The part hangs from a lifting platform and trips two fixed inductive switches, one at each end of a 60 mm stroke. Only one switch may be on at a time.

From the lift axis and the platform's underside: two M5 threads open downward at x 88, y ±12. The switches are 12 mm across, lie at y 0, and look toward the axis from x 108. With the platform down, their centres are 25 and 85 below its underside. They sense steel up to 4 mm away, and we want a gap of 2.

The nut of the lifting screw has a 148 mm flange on the same axis, which takes up the first 10 mm below the platform. The fixed base is 155 below when the lift is down. Expect dust and jolts, no load. 300 a year are needed.

At the bottom of the stroke the target must cover the lower switch and leave the upper one free, though both look at the same plate. So the plate has a window.

It is an angle in 2.5 mm steel, laser-cut, bent and zinc plated; steel gives an inductive switch its full range. The face stands at x 106 for the 2 mm gap. The foot turns inward to x 79, 5 clear of the nut's flange.

The plate ends 92 below the platform. A window 28 wide runs from 13 to 78 below, which leaves a 14 mm bar centred at 85. With the lift down, that bar faces the lower switch while the upper one looks through the window, 8 mm clear on each side. After 60 mm of rise the bar faces the upper switch, and the lower one sees nothing.

At 46 wide, two 9 mm legs carry the bar.

The model, in FreeCAD:

```python
"""Switch flag. Hangs under the platform; its paddle faces the lower switch when down and the upper one when up."""

import math

import FreeCAD as App
import Part
from FreeCAD import Vector

SHEET = 2.5
CLEAR = {3: 3.4, 4: 4.5, 5: 5.5, 6: 6.6, 8: 9}
PLATFORM_Z = 335
MAST_W = 46
LIMIT_Z = 250
FLAG_X = 106
FLAG_SCREW = (88, 12)
FLAG_SCREWS = [(FLAG_SCREW[0], side * FLAG_SCREW[1]) for side in (1, -1)]


def folded(thickness, bottom, corner, end):
    """Section in XZ of a sheet bent once, from bottom up to the outer corner and back to end; the inside radius is one thickness."""
    y = -MAST_W / 2
    x, z = corner
    inner, outer = thickness, 2 * thickness
    cx, cz = x - outer, z - outer

    def bend(radius):
        middle = radius * math.sqrt(0.5)
        return Part.Arc(
            Vector(cx + radius, y, cz),
            Vector(cx + middle, y, cz + middle),
            Vector(cx, y, cz + radius),
        ).toShape()

    face = [Vector(x, y, bottom), Vector(x, y, cz), Vector(cx, y, z), Vector(end, y, z)]
    back = [
        Vector(end, y, z - thickness),
        Vector(cx, y, cz + inner),
        Vector(x - thickness, y, cz),
        Vector(x - thickness, y, bottom),
    ]
    return Part.Face(Part.Wire([
        Part.makeLine(face[0], face[1]),
        bend(outer),
        Part.makeLine(face[2], face[3]),
        Part.makeLine(face[3], back[0]),
        Part.makeLine(back[0], back[1]),
        bend(inner),
        Part.makeLine(back[2], back[3]),
        Part.makeLine(back[3], face[0]),
    ]))


paddle = LIMIT_Z - PLATFORM_Z
flag = folded(SHEET, paddle - 7, (FLAG_X, 0), FLAG_SCREW[0] - 9).extrude(Vector(0, MAST_W, 0))

# Window above the paddle
window = Part.makeBox(3 * SHEET, 28, -13 - (paddle + 7), Vector(FLAG_X - 2 * SHEET, -14, paddle + 7))
window = window.makeFillet(3, [e for e in window.Edges if e.BoundBox.XLength > SHEET])

screws = [
    Part.makeCylinder(CLEAR[5] / 2, SHEET + 2, Vector(x, y, -SHEET - 1))
    for x, y in FLAG_SCREWS
]

result = flag.cut(window)
for screw in screws:
    result = result.cut(screw)
Part.show(result)
```
